Each axis of a small camera gimbal turns on a hollow 5 mm spindle in two ball bearings. This part goes on the spindle's rear end, keeps it in, and carries the magnet that the angle sensor reads.

- Datum: the rear bearing's outer face. The spindle stands out 4.4 mm and is threaded M5 x 0.5.
- The bearing's inner ring is 6.1 mm outside; the fixed outer ring starts at 6.6 mm and has a flange 9.2 mm across. Touch only the inner ring.
- The magnet is a ring, 12 mm outside, 7 inside, 3.5 long. Its far face must be level with the spindle's end, and its field must not be disturbed.
- A wave washer at the front bearing needs 0.2 mm of compression, set by this part.
- On the vertical axis it holds up 0.33 kg, or 10 N at 3 g.
- 600 a year.

Everything here is concentric, so it is a turned part, in 6061 because steel would draw off the magnet's field.

It screws onto the spindle, which makes the preload adjustable: turn until the end play is gone, then 0.4 turn more. At 0.5 mm pitch that is the 0.2 mm the washer needs. Threadlocker then holds it.

A nose 6.2 mm across and 0.5 mm high bears on the inner ring and misses the outer one. Above it a 9 mm lip clears the bearing's flange by the same 0.5 mm. Hanging weight thus goes through the nose into the ring, not through the soft washer.

The magnet rests on the lip, 0.9 mm above the bearing, and slides over a 6.96 mm sleeve for bonding. Sleeve and magnet end level with the spindle at 4.4 mm. The sleeve's wall is about 1 mm, ample for 10 N.

CAD program (build123d, mm):

```python
"""Gimbal collar. Screwed on by its magnet until the end play is gone and 0.4 turn more, which sets the preload; threadlocker keeps it there."""

from build123d import *

SPINDLE_D = 5
SPINDLE_L = 18.8
BEARING_LIP = 0.6
CARRIER_END = 13.8
COLLAR_Z, COLLAR_D, COLLAR_LIP = CARRIER_END + BEARING_LIP, 9, 0.9
COLLAR_NOSE_D, COLLAR_NOSE, COLLAR_MOUTH = 6.2, 0.5, 5.4  # the nose bears on the rear inner ring and carries what hangs on the spindle
COLLAR_T = SPINDLE_L - COLLAR_Z
MAGNET_BORE = 7


def rounded(corners):
    """An outline through (x, y) or (x, y, radius)."""
    with BuildSketch(mode=Mode.PRIVATE) as outline:
        with BuildLine():
            Polyline([c[:2] for c in corners], close=True)
        make_face()
        for x, y, radius in (c for c in corners if len(c) == 3):
            fillet(outline.vertices().sort_by_distance((x, y, 0))[0], radius)
    face = outline.sketch.face()
    return face if face.normal_at().Z > 0 else -face


def half_section(corners):
    """A face to revolve about z, through (radius, z)."""
    return Plane.XZ * rounded(corners)


COLLAR_PROFILE = [(MAGNET_BORE / 2 - 0.22, COLLAR_T), (MAGNET_BORE / 2 - 0.02, COLLAR_T - 0.2), (MAGNET_BORE / 2 - 0.02, COLLAR_LIP), (COLLAR_D / 2, COLLAR_LIP)]
COLLAR_FRONT = [(COLLAR_NOSE_D / 2, 0), (COLLAR_NOSE_D / 2, COLLAR_NOSE), (COLLAR_D / 2, COLLAR_NOSE)]
corners = [(SPINDLE_D / 2, COLLAR_T), *COLLAR_PROFILE, *COLLAR_FRONT[::-1], (COLLAR_MOUTH / 2, 0), (SPINDLE_D / 2, (COLLAR_MOUTH - SPINDLE_D) / 2)]

with BuildPart() as piece:
    revolve(half_section(corners), Axis.Z)

result = piece.part
```
